- Clamps the front lens cell of an oil immersion objective to its sliding barrel, and leads surplus oil into a trough. Datum: the barrel's front face; plus is toward the tip.
- Barrel thread: outside, 22 x 0.5 mm, from −2.4 to 0.
- Front cell: 21.4 mm flange from 0 to +1.0 mm, then 20.5 mm up to +2.2 mm, then a cone that oil runs down.
- Trough: inner dam 23.8 mm outside, top at −4.4 mm; floor at −6.0 mm; outer wall 27.8 mm inside.
- The cap travels 2 mm toward the trough and must touch nothing.
- Oil must not reach the lens cells, or the gap inside the dam.
- Slide impacts pass from the flange straight to the barrel, not through this part.
- Wiped with alcohol. Yearly need: 600.

Oil has to leave the cap outside the dam, so the cap ends in a skirt with a 24.2 mm bore and a 25.8 mm outside. The skirt clears the dam by 0.2 mm all round and the trough's outer wall by 1.0 mm. Its lower edge is at −3.7 mm, and its inner roof at −2.1 mm. After the 2 mm stroke each is still 0.3 mm clear, of the floor and the dam.

The top slopes outward so that oil runs off. Its 20.7 mm hole leaves a 0.1 mm seam round the front cell for sealant, and a narrow inner face presses on the flange.

It is turned from brass bar and blackened. About 1.8 mm of the fine thread engages, which suits a clamp that takes no impact. A relief at the end of the thread lets the cap pull down fully. The skirt wall is 0.8 mm.

CAD program (CadQuery, mm):

```python
"""Nose cap.

Names that end in _Z are heights above the objective's rear face; the barrel's front face is at 44.6.
The solid's origin is on the axis at the skirt's lower edge, 3.7 below that face; plus z is toward the tip.
"""

import cadquery as cq

EDGE = 0.2  # edge break; it clears the corner radius that the lathe leaves in the mating piece
RELIEF_W = 0.9
RELIEF_IN = 0.2
STROKE = 2  # the nose gives way so far
SHOULDER_Z = 4.9
TIP_Z = SHOULDER_Z + 44.74
TROUGH_Z = 38.6
DAM_D = 23.8
DAM_Z = 40.2
DAM_CLEAR = 0.3  # the cap stays so far above floor and dam when the nose is pressed in
STEP_D = 20.5
STEP_Z = TIP_Z - 2.84
CAP_D, CAP_FLAT_D, CAP_EDGE_Z, CAP_PLAY = 25.8, 21.8, 45.95, 0.2
SKIRT_D, CAP_Z, SKIRT_Z = DAM_D + 0.4, TROUGH_Z + STROKE + DAM_CLEAR, DAM_Z + STROKE + DAM_CLEAR  # oil drips off it outside the dam
FLANGE_Z = 45.6
NOSE_D = 22


def section(base, *corners):
    """Half section through corners (diameter, height) or (diameter, height, chamfer), with its origin at height base."""
    points = [cq.Vector(d / 2, z - base) for d, z, *_ in corners]
    outline = []
    for i, (point, (_, _, *size)) in enumerate(zip(points, corners)):
        if size:
            for neighbour in (points[i - 1], points[(i + 1) % len(points)]):
                outline.append(point + (neighbour - point).normalized() * size[0])
        else:
            outline.append(point)
    return cq.Workplane("XZ").polyline(outline).close()


def relief(d, step, shoulder, way):
    """Corners of a thread relief, from the shoulder to the thread, which lies above it (way 1) or below it (way -1)."""
    return (d + step, shoulder), (d + step, shoulder + way * RELIEF_W), (d, shoulder + way * RELIEF_W)


cap = section(
    CAP_Z, (NOSE_D, SKIRT_Z), (SKIRT_D, SKIRT_Z), (SKIRT_D, CAP_Z), (CAP_D, CAP_Z, EDGE), (CAP_D, CAP_EDGE_Z), (CAP_FLAT_D, STEP_Z),
    (STEP_D + CAP_PLAY, STEP_Z, EDGE / 2), (STEP_D + CAP_PLAY, FLANGE_Z, EDGE / 2), *relief(NOSE_D, RELIEF_IN, FLANGE_Z, -1),
).revolve(360, (0, 0, 0), (0, 1, 0))

result = cap
```
